A small air gripper needs a surface for its type marking.

- Place: a flat aluminium side face, its hard anodising filled with PTFE. Between the jaw slot's mouth and the rear edge chamfer, 30 mm of length is free; the height between the edge chamfers is 19.2 mm.
- It must stay on and stay readable through grease, handling and −35 to 80 °C.
- It may add no more than 0.2 mm to the gripper's width.
- It carries no load.
- Production is 1,000 a year.

Self-adhesive PET film withstands grease and the temperature range better than paper would, and at 0.1 mm it uses half the width allowed. It is cut on a simple steel-rule die, which suits a plain outline at this volume.

Common label adhesives grip the PTFE in the anodising poorly. The film therefore needs a high-tack acrylic adhesive made for low-energy surfaces, and the face is wiped with isopropanol first. Whether it holds through grease and at −35 and 80 °C is still to be tried on a coated body before labels are ordered.

The label measures 26 × 16 mm. That leaves 1.6 mm to the chamfers above and below and 2.7 mm at the front and 1.6 mm at the rear, so it can be applied by hand without lapping over an edge. The corners have a 2 mm radius, because square ones catch and start to peel.

CAD program (CadQuery, mm):

```python
"""Label."""

import cadquery as cq

LABEL_L = 26
LABEL_H = 16
LABEL_R = 2
LABEL_T = 0.1

label = (
    cq.Workplane("XY")
    .rect(LABEL_L, LABEL_H)
    .extrude(LABEL_T)
    .edges("|Z")
    .fillet(LABEL_R)
)

result = label
```
